- Carries a drone's camera mount: it hangs from four rubber buffers and holds the roll bearing and the roll servo.
- Datum: the roll axis, level and fore-and-aft, at the hub's centre line. Left and right are as seen from the front.
- Buffers: undersides 49 mm above the axis, M3 threads at ±12.5 mm across and ±19 mm fore and aft of the hub's centre.
- Bearing block: 14 mm wide and 28 mm high, centred on the axis. Its upright rear face is 29 mm behind the centre, with M2.5 threads 10 mm above and below the axis. A bearing flange 11.2 mm across and a pin head stand out of that face.
- Servo: output 28 mm above the axis, pointing forward. Case 22.8 x 12.2 mm, reaching 6.1 mm left and 16.7 mm right. Ear screws M2, 8.6 mm left and 19.2 mm right. Its lead must pass with the case.
- Load: a 30 N knock up or down, 85 mm ahead of the block's rear face.
- 100 a year.

The buffers need a level face and the bearing an upright one, so one sheet with a single right-angle bend does both jobs without a joint. 5052-H32 takes the 4 mm inside radius at 3 mm thickness; 6061-T6 would be likely to crack there.

The servo's opening weakens the web most. Of its 40 mm width, the window takes 24.2 mm and the two tapped holes 4 mm. The 11.8 mm left give 17.7 mm³, and 30 N x 86.5 mm makes 147 MPa, against a yield near 190 MPa.

The window is 1.4 mm longer than the case, so the lead slips through beside it. The ears sit on the front face, and the 3 mm of metal takes their M2 threads.

Round the roll axis, a 12 mm hole clears the bearing flange. Below the servo the web narrows to 20 mm, enough for the block.

CAD program (FreeCAD, mm):

```python
"""Hanger. The origin is on the flange's top where the bend begins, 49 mm above the roll axis and 25 mm behind the hub's centre; x points to the rear, y to the left and z up."""

import math

import FreeCAD as App
import Part
from FreeCAD import Vector

ARM_Z = 182
PLATE_T = 2
SHEET_T, BEND_R = 3, 4  # bent aluminium
CLEAR = {2: 2.2, 2.5: 2.7, 3: 3.2, 4: 4.5}
CLAMP_H = 18
LOWER_TOP = ARM_Z - CLAMP_H / 2
LOWER_Z = LOWER_TOP - PLATE_T
STACK = [(x, y) for y in (-19, 19) for x in (-12.5, 12.5)]  # the buffers' threads, across and fore-and-aft from the hub's centre
PIVOT_Z = 114
ISOLATOR_H = 8
HANGER_TOP = LOWER_Z - ISOLATOR_H
HANGER_Y, HANGER_W, HANGER_FRONT = 29, 36, -25
HANGER_BEND_Y, HANGER_WEB_Z = HANGER_Y - BEND_R, HANGER_TOP - SHEET_T - BEND_R
HANGER_HOLES = [Vector(y - HANGER_BEND_Y, x, 0) for x, y in STACK]
BLOCK_H = 28
BLOCK_PITCH = 20
ROLL_FLANGE_D = 11.2
LINK_L = 28
SERVO_L = 22.8
SERVO_W = 12.2
SERVO_NEAR = 6.1
SERVO_HOLES = (8.6, -19.2)
SERVO_MID = SERVO_NEAR - SERVO_L / 2
SERVO_WINDOW = (SERVO_W + 0.5, SERVO_L + 1.4)  # the lead passes it beside the case
HANGER_SERVO_HOLES = [Vector(BEND_R + SHEET_T, y, PIVOT_Z + LINK_L - HANGER_TOP) for y in SERVO_HOLES]  # tapped M2


def rounded(corners):
    """A face in XY from its corners, each given as x, y and radius."""
    points = [Vector(x, y, 0) for x, y, r in corners]
    starts, ends, arcs = [], [], []
    for i, (x, y, r) in enumerate(corners):
        p = points[i]
        if r == 0:
            starts.append(p)
            ends.append(p)
            arcs.append(None)
            continue
        back = (points[i - 1] - p).normalize()
        ahead = (points[(i + 1) % len(points)] - p).normalize()
        half = back.getAngle(ahead) / 2
        start = p + back * (r / math.tan(half))
        end = p + ahead * (r / math.tan(half))
        middle = p + (back + ahead).normalize() * (r / math.sin(half) - r)
        starts.append(start)
        ends.append(end)
        arcs.append(Part.Arc(start, middle, end).toShape())
    edges = []
    for i, arc in enumerate(arcs):
        edges.append(Part.LineSegment(ends[i - 1], starts[i]).toShape())
        if arc:
            edges.append(arc)
    return Part.Face(Part.Wire(edges))


def rounded_rectangle(x, y, length, width, r):
    a, b = length / 2, width / 2
    return rounded([(x - a, y - b, r), (x + a, y - b, r), (x + a, y + b, r), (x - a, y + b, r)])


def disc(x, y, r):
    return Part.Face(Part.Wire(Part.makeCircle(r, Vector(x, y, 0))))


def bent(flange, web, width, angle):
    """A sheet with one bend. The flange ends at x = 0 with its top on z = 0; the web's sketch starts at x = 0 where the bend ends."""
    hinge, axis = Vector(0, 0, -SHEET_T - BEND_R), Vector(0, 1, 0)
    down = Vector(0, 0, -SHEET_T)
    half = width / 2
    section = Part.Face(Part.makePolygon([
        Vector(0, -half, -SHEET_T), Vector(0, half, -SHEET_T),
        Vector(0, half, 0), Vector(0, -half, 0), Vector(0, -half, -SHEET_T),
    ]))
    bend = section.revolve(hinge, axis, angle)
    web_plate = web.extrude(down)
    web_plate.rotate(hinge, axis, angle)
    return flange.extrude(down).multiFuse([bend, web_plate]).removeSplitter()


def hanger_faces():
    pivot, servo = HANGER_WEB_Z - PIVOT_Z, HANGER_WEB_Z - PIVOT_Z - LINK_L
    half, foot = HANGER_W / 2, pivot + BLOCK_H / 2 + 1
    front = HANGER_FRONT - HANGER_BEND_Y
    flange = rounded([(front, -half, 5), (0, -half, 0), (0, half, 0), (front, half, 5)])
    flange = flange.cut(rounded_rectangle(-HANGER_BEND_Y, 0, 30, 18, 8))

    web = rounded([
        (0, -half, 0), (3, -half, 3), (servo - 5, -25, 3), (servo + 9, -25, 3),
        (pivot - 6, -10, 3), (foot, -10, 3), (foot, 10, 3), (pivot - 13, 10, 3),
        (servo + 7, 15, 3), (servo - 5, 15, 3), (3, half, 3), (0, half, 0),
    ])
    web = web.cut([
        rounded_rectangle(servo, SERVO_MID, *SERVO_WINDOW, 0.5),
        disc(pivot, 0, ROLL_FLANGE_D / 2 + 0.4),
        disc(pivot - BLOCK_PITCH / 2, 0, CLEAR[2.5] / 2),
        disc(pivot + BLOCK_PITCH / 2, 0, CLEAR[2.5] / 2),
    ])
    return flange.Faces[0], web.Faces[0]


hanger = bent(*hanger_faces(), HANGER_W, 90)
holes = [Part.makeCylinder(CLEAR[3] / 2, SHEET_T, place, Vector(0, 0, -1)) for place in HANGER_HOLES]
holes += [Part.makeCylinder(2 / 2, SHEET_T, place, Vector(-1, 0, 0)) for place in HANGER_SERVO_HOLES]

result = hanger.cut(holes)
Part.show(result)
```
